- Covers a van's tail below the doors and wraps both corners up to the rear wheels. One per van, 3,000 a year.
- Datum: centre line, road, and the steel's rear face. Steel backs most of it from 350 to 540 mm up, and sills end 653 mm out. The wheels stand 686 mm ahead; keep 330 mm from their centres, 280 up.
- Screws: M5 at 400 either side, 450 up; plate at 120, 413 and 527 up; contact strip at 200 and 500, 370 up; sides at 96 and 266 ahead, 520 up.
- Lamps at 565 either side, 470 up: plug 34 across, M6 45 to each side.
- M22 barrels: key 560 left, 418 up; plate lamp 290 right, 460 up; camera 560 right, 418 up, with flats 20 apart. Strip's plug: 508 right, 418 up, 25 across.
- The steel takes the pushes. Weather, sun.

Steel stands behind most of the tail face, so this part is a skin and not a beam. Apart from two corners it is flat. A sheet of 4 mm ASA, cut on a router and bent hot over a form, makes it in one piece without a mould, and all holes are cut while it lies flat. A laser would melt its edges and give off hydrogen cyanide. Black ASA needs no paint and lasts in the sun.

The inside bend radius is 10 mm. The sides run forward to the wheel arches, cut at 330 mm. The lower edge is 340 mm up at the tail, just below the steel, and falls to 240 mm at the arches to cover more of the flank.

The lamps' screw holes are 6.6 mm. The camera's hole has flats, so that its picture stays level; the key has a round 22.5 mm hole.

The holes for all that reaches the steel leave room for heat. ASA grows about 0.08 mm per metre and kelvin more than steel: over 40 K that is 1.3 mm at the screws 400 mm out and 1.6 mm at 500. A 5.5 mm hole gives an M5 screw only 0.25 mm each way, and the sheet would bulge in the sun and strain at its screws in frost. So the screw holes at 400, the contact strip's and the sides' are 9 mm, which gives 2 mm each way, with 15 mm washers under the heads at 400 and on the sides. The plate lamp's hole is 25 mm, as its barrel also passes through the steel, and the hole for the strip's plug is 28 mm. The number plate's four holes are 6 mm, as the sheet moves 0.4 mm there; their screws still keep it centred.

The corners move 2.1 mm. Bent tight round the sills, the sheet couldn't shrink in frost, so it is bent to stand 2.5 mm clear of each; the side screws flex the sides in to the steel.

Draw all these screws and the plate lamp's nut up only until snug: clamped hard, the sheet can't slide and bulges all the same.

CAD program (OpenSCAD, mm):

```openscad
// Rear bumper. One black sheet, bent hot round both rear corners.
// x is to the van's left, y runs rearward from the front axle, z is up from the road; the steel's rear face is at y = 3086.

$fn = 96;
eps = 0.1;

WHEELBASE = 2400;
WHEEL_R = 280;
HALF = 658;
BOX_REAR = 3090;
SILL_Z = 540;
ARCH_R = 330;
SKIRT_Z = 240;
TAIL_Z = 340;
TAIL_T = 4;
PLATE_HOLES = [240, 114];
REAR_PLATE_Z = 470;
REAR_PLATE_SCREWS = [for (j = [-1, 1], i = [-1, 1]) [i * PLATE_HOLES[0] / 2, REAR_PLATE_Z + j * PLATE_HOLES[1] / 2]];
TAIL_SCREWS = [[-400, 450], [400, 450]];
TAIL_LAMP_AT = [565, 470];
PLATE_LAMP_AT = [-290, 460];
KEY_AT = [560, 418];
EDGE_Z = 370;
EDGE_SCREW_X = [-500, -200, 200, 500];
TAIL_CAMERA = [-560, 418];
CAMERA_FLATS = 20;
BEARER = 40;
SILL_X = 633;
QUARTER_SCREW_Y = [2820, 2990];
CAMERA_HOLE = 22.5;
EDGE_SOCKET = [-508, EDGE_Z + 48];
BEND_R = 10;

function pair(pitch, at = [0, 0]) = [at - [pitch / 2, 0], at + [pitch / 2, 0]];

EDGE_SCREWS = [for (x = EDGE_SCREW_X) [x, EDGE_Z]];
TAIL_LAMPS = pair(2 * TAIL_LAMP_AT[0], [0, TAIL_LAMP_AT[1]]);
TAIL_LAMP_PITCH = 90;

// the sheet grows and shrinks more than the steel: room at its screws and at its corners
SLIDE_HOLE = 9;
SILL_GAP = 2.5;

x = SILL_X + BEARER / 2 + SILL_GAP + TAIL_T;
arch = WHEELBASE + ARCH_R;

// A rectangle with both rear corners rounded.
module rounded_rear(half, front, rear, radius) {
    hull() {
        translate([-half, front]) square([2 * half, 1]);
        for (side = [-1, 1])
            translate([side * (half - radius), rear - radius]) circle(radius);
    }
}

module bent_sheet() {
    translate([0, 0, SKIRT_Z])
        linear_extrude(SILL_Z - SKIRT_Z)
            difference() {
                rounded_rear(x, WHEELBASE + 100, BOX_REAR, BEND_R + TAIL_T);
                rounded_rear(x - TAIL_T, WHEELBASE + 100 - eps, BOX_REAR - TAIL_T, BEND_R);
            }
}

// Extrudes a (y, z) profile across the van.
module across(half) {
    rotate([90, 0, 90])
        linear_extrude(2 * half, center = true) children();
}

// Cuts an (x, z) profile through the rear face.
module through_rear(spots) {
    for (p = spots)
        translate([p[0], BOX_REAR + eps, p[1]])
            rotate([90, 0, 0])
                linear_extrude(TAIL_T + 2 * eps) children();
}

module rear_holes(diameter, spots) {
    through_rear(spots) circle(d = diameter);
}

// Its two flats keep a camera from turning.
module keyed_hole() {
    intersection() {
        circle(d = CAMERA_HOLE);
        square([CAMERA_HOLE + 1, CAMERA_FLATS + 0.1], center = true);
    }
}

module wheel_arch() {
    across(2 * HALF)
        translate([WHEELBASE, WHEEL_R]) circle(ARCH_R, $fn = 360);
}

difference() {
    bent_sheet();

    across(x + eps)
        polygon([
            [arch, SKIRT_Z], [BOX_REAR - 25, TAIL_Z], [BOX_REAR + eps, TAIL_Z],
            [BOX_REAR + eps, SKIRT_Z - eps], [arch, SKIRT_Z - eps]
        ]);
    wheel_arch();
    across(x + eps)
        for (y = QUARTER_SCREW_Y)
            translate([y, SILL_Z - BEARER / 2]) circle(d = SLIDE_HOLE);

    through_rear([TAIL_CAMERA]) keyed_hole();
    rear_holes(SLIDE_HOLE, concat(TAIL_SCREWS, EDGE_SCREWS));
    rear_holes(6, REAR_PLATE_SCREWS);
    rear_holes(34, TAIL_LAMPS);
    rear_holes(CAMERA_HOLE, [KEY_AT]);
    rear_holes(25, [PLATE_LAMP_AT]);
    rear_holes(6.6, [for (lamp = TAIL_LAMPS) for (spot = pair(TAIL_LAMP_PITCH, lamp)) spot]);
    rear_holes(28, [EDGE_SOCKET]);
}
```
